A carrying robot has a chassis in two halves that fold a little at ramps. On each side, one pin joins a fork on the front half to an eye on the rear half.

- Fork: two cheeks bored 20 mm in line. Their outer faces are left as cast, with 2° of draft: 52.6 mm apart at the pin's axis, and 54.5 mm at the foot, 27 mm lower. The gap between the cheeks is 25.6 mm.
- Eye: stands in the gap and holds two dry bushes of 20 mm bore.
- Load: up to 3.2 kN across the pin, from any direction.
- Motion: 4° each way, many times a day, without lubrication.
- The pin must stay in place by itself, yet come out in a repair shop without a press.
- Indoor use, some dust.
- 2,400 a year.

The dry bushes need a hard, smooth partner, so the pin is hardened shaft steel, turned to length and ground to 19.96 mm. The 0.04 mm of play lets it slide through cheeks and bushes by hand.

Strength is no concern at this diameter. With 3.2 kN at the middle of a 39 mm span between the cheeks' centres, the moment is 31 N m, or 40 MPa.

A circlip at each end holds the pin and comes off with pliers. The grooves are 19 mm in diameter and 1.3 wide, for standard clips of 1.2. Their inner edges are 54.5 mm apart, 1.9 mm more than the cheeks' outer faces at the pin's axis. These faces spread downward, so a clip's lower edge meets them first, and the pin can float a little over 1 mm endways. That does no harm, as the load comes across the pin and the clips only keep it in. The pin is 63 mm long, which leaves about 2 mm of full diameter outside each groove to back the clip. Chamfers of 1 mm lead the ends through the bushes without scraping their lining.

CAD program (build123d, mm):

```python
"""Hinge pin."""

from build123d import *

SIDES = (1, -1)
PIN_D = 20
PIN_CHAMFER = 1
CHEEK_X = (103.5, 158)
RUNNING_FIT = 0.04
PIN_GROOVE = (19, 1.3)  # for a DIN 471 circlip of 20
HINGE_PIN_L, HINGE_PIN_GROOVES = 63, CHEEK_X[1] - CHEEK_X[0]

with BuildPart() as pin:
    Cylinder((PIN_D - RUNNING_FIT) / 2, HINGE_PIN_L)
    chamfer(pin.edges().filter_by(GeomType.CIRCLE), PIN_CHAMFER)
    with Locations(*[(0, 0, s * (HINGE_PIN_GROOVES + PIN_GROOVE[1]) / 2) for s in SIDES]):
        Cylinder(PIN_D, PIN_GROOVE[1], mode=Mode.SUBTRACT)
        Cylinder(PIN_GROOVE[0] / 2, PIN_GROOVE[1])

result = pin.part
```
